Each finger of a robotic hand is closed by a cord, 0.6 mm thick. The cord runs level from its spool and must turn up by 90 degrees into the finger. Design the pulley that turns it.

The datum is the axle, a fixed steel pin 2 mm in diameter. The cord's centreline has to run at 3.0 mm from its middle. The pulley stands in a slot 3.0 mm wide and 9.6 mm long, whose roof is 4.0 mm above the axle's middle. The cord sometimes goes slack and must not slip down beside the pulley.

In work the cord pulls with 69 N at 11 mm/s; in an overload with up to 96 N. Rain and sap get in, and nobody will grease it. We need 360 a year.

With no grease and plenty of water, the pulley runs as its own plain bearing: acetal on the steel pin. It is turned, grooved, reamed and parted from rod in one chucking, so groove and bore are true to each other.

The load is the cord's pull times 1.41. In work that is 98 N on 2 x 2.6 mm of bore, or 19 MPa, and in an overload 26 MPa. The bore slides at under 4 mm/s, so heat is no concern; wear is to be tested. This pressure is why the pulley fills nearly the whole slot, 2.6 mm of its 3.0.

Even when the pulley lies against one side of the slot, the gap at the other is 0.4 mm, less than the cord's thickness, so a slack cord can't drop in.

The groove's root is 5.4 mm across, which puts the cord's middle at 3.0 mm. The groove is 1.1 mm wide. The flanges stand 1.0 mm above its root, and at 7.4 mm across they clear the roof by 0.3. The bore is 2.1 mm.

The model, in build123d:

```python
"""Guide pulley."""

from build123d import *

RUNNING_PLAY = 0.1
TENDON_D = 0.6
PULLEY_R = 3
PULLEY_D = 7.4
PULLEY_W = 2.6
PULLEY_GROOVE = 1.1
AXLE_D = 2


def turned(*points):
    """A body of revolution about z; the points are (diameter, z)."""
    with BuildPart() as body:
        with BuildSketch(Plane.XZ):
            with BuildLine():
                Polyline(*[(d / 2, z) for d, z in points], close=True)
            make_face()
        revolve(axis=Axis.Z)
    return body.part


def pulley_outline():
    root, land = 2 * PULLEY_R - TENDON_D, (PULLEY_W - PULLEY_GROOVE) / 2
    return [(PULLEY_D, 0), (PULLEY_D, land), (root, land), (root, PULLEY_W - land), (PULLEY_D, PULLEY_W - land), (PULLEY_D, PULLEY_W)]


with BuildPart() as pulley:
    add(turned((AXLE_D + RUNNING_PLAY, 0), *pulley_outline(), (AXLE_D + RUNNING_PLAY, PULLEY_W)))

result = pulley.part
```
